Three joints of a reception robot, its neck and both shoulders, each turn on one of these: 150 a year. Measure from the outer face of the frame plate, outward positive. Two bearings, 25 x 37 x 7 mm, sit at 0 to 7 and 21 to 28 mm; their housing ends at 30 mm with a 33 mm bore. A gear wheel with a 4 mm keyway runs at -17 to -7 mm, held by a spring washer and a shim whose far face is at -19.5 mm. At 37 mm a servo carrier is bolted on, with a 20.1 mm centring bore and M3 clearance holes at ±16 mm, in line with the wheel's keyway, and ±5.5 mm across it. A cover takes two M3 screws from the sides at 34 mm, square to the keyway. Leads pass through the middle and are held by a rubber plug, 19 x 8 mm. The worst loads are 150 N across, at 376 mm, and 15 N m of twist into the wheel.

Leads through the middle ask for a tube, and the bearings fix its outside at 25 mm. I bore it 18 mm. At the outer bearing's middle the moment is 150 x 0.3515 = 53 N m on 1120 mm³, or 47 MPa, so 6061-T6 is ample and cuts quickly.

Seats, shoulder and circlip groove are turned in one chucking, so they run true. The seats are 25.01 mm, a light press. A 28.5 mm shoulder meets the outer bearing's inner ring, and the 44 mm hub starts at 31 mm, 1 mm clear of the housing. A 20 mm pilot centres the carrier; four M3 threads in the hub hold it.

The keyseat is only 2.2 mm deep, which leaves 1.3 mm over the bore. With 15 N m its flat side sees about 160 MPa. An 18.4 mm groove in the bore squeezes the rubber plug and keeps it in place.

The part in build123d (millimetres):

```python
"""Spindle."""

from build123d import *

CUT = Mode.SUBTRACT
BEARING_BORE = 25
BEARING_W = 7
RING_D = 28.5
TIGHT = 0.02  # interference of the key; the bearings' seats have half of it
SPACER_L = 7
LEAD_IN = 0.5
SPINDLE_LEAD = 0.8
STACK = 2 * BEARING_W + 2 * SPACER_L  # 150 N across, at 376 mm, is 2.7 kN on the outer bearing, within its static 2.9
SPINDLE_BORE, SPINDLE_END, HUB_D, HUB_Z, PILOT_D, PILOT_L = 18, -24, 44, (31, 37), 20, 1.5
HUB_MID, HUB_TAP, HUB_HOLES = sum(HUB_Z) / 2, 8, [(x, y) for x in (-16, 16) for y in (-5.5, 5.5)]
GEAR_W = 10
KEY_W = 4
KEY_L = 8
KEY_SUNK = 2.2
CLIP_D, CLIP_T, CLIP_GROOVE = 23.9, 1.2, 1.3  # DIN 471, 25 mm
WAVE_FITTED = 1.5
SHIM_T = 1
SHIM_Z = -SPACER_L - GEAR_W - WAVE_FITTED - SHIM_T
CLIP_Z = SHIM_Z + CLIP_GROOVE - CLIP_T
ANCHOR_L = 8
ANCHOR_Z = 26.5
ANCHOR_GROOVE = 18.4


def across(y):
    """The plane of (x, z) at y; it extrudes toward -y."""
    return Plane.XZ.offset(-y)


def dots(plane, points, d):
    with BuildSketch(plane) as sketch:
        with Locations(*points):
            Circle(d / 2)
    return sketch.sketch


def links(plane, pairs, wide):
    with BuildSketch(plane) as sketch:
        for a, b in pairs:
            SlotCenterPoint(((a[0] + b[0]) / 2, (a[1] + b[1]) / 2), b, wide)
    return sketch.sketch


def profile(plane, corners):
    """A polygon; a corner's third number is its radius."""
    with BuildSketch(plane) as sketch:
        Polygon(*[c[:2] for c in corners], align=None)
        for c in corners:
            if len(c) > 2:
                fillet(sketch.vertices().sort_by_distance((c[0], c[1], 0))[0], c[2])
    return sketch.sketch


def key_shape(wide=KEY_W):
    z, straight = -SPACER_L - GEAR_W / 2, (KEY_L - KEY_W) / 2
    return links(Plane.YZ.offset(BEARING_BORE / 2 - KEY_SUNK), [((0, z - straight), (0, z + straight))], wide)


bore, seat, (low, high), groove = SPINDLE_BORE / 2, (BEARING_BORE + TIGHT / 2) / 2, HUB_Z, CLIP_Z
with BuildPart() as spindle:
    revolve(profile(Plane.XZ, [(bore, SPINDLE_END + 1), (bore + 1, SPINDLE_END), (seat - SPINDLE_LEAD, SPINDLE_END), (seat, SPINDLE_END + SPINDLE_LEAD),
                               (seat, groove - CLIP_GROOVE), (CLIP_D / 2, groove - CLIP_GROOVE),
                               (CLIP_D / 2, groove), (seat, groove), (seat, STACK), (RING_D / 2, STACK), (RING_D / 2, low), (HUB_D / 2 - LEAD_IN, low),
                               (HUB_D / 2, low + LEAD_IN),
                               (HUB_D / 2, high - LEAD_IN), (HUB_D / 2 - LEAD_IN, high), (PILOT_D / 2, high), (PILOT_D / 2, high + PILOT_L),
                               (bore + LEAD_IN, high + PILOT_L), (bore, high + PILOT_L - LEAD_IN)]), Axis.Z)
    extrude(dots(Plane.XY.offset(ANCHOR_Z), [(0, 0)], ANCHOR_GROOVE), ANCHOR_L, mode=CUT)
    extrude(dots(Plane.XY.offset(low), HUB_HOLES, 3), high - low, mode=CUT)
    for side in (-1, 1):
        extrude(dots(across(side * HUB_D / 2), [(0, HUB_MID)], 3), side * HUB_TAP, mode=CUT)
        extrude(dots(across(side * HUB_D / 2), [(0, HUB_MID)], 2.5), side * (HUB_TAP + 2), mode=CUT)
    extrude(key_shape(KEY_W - TIGHT), KEY_W, mode=CUT)

result = spindle.part
```
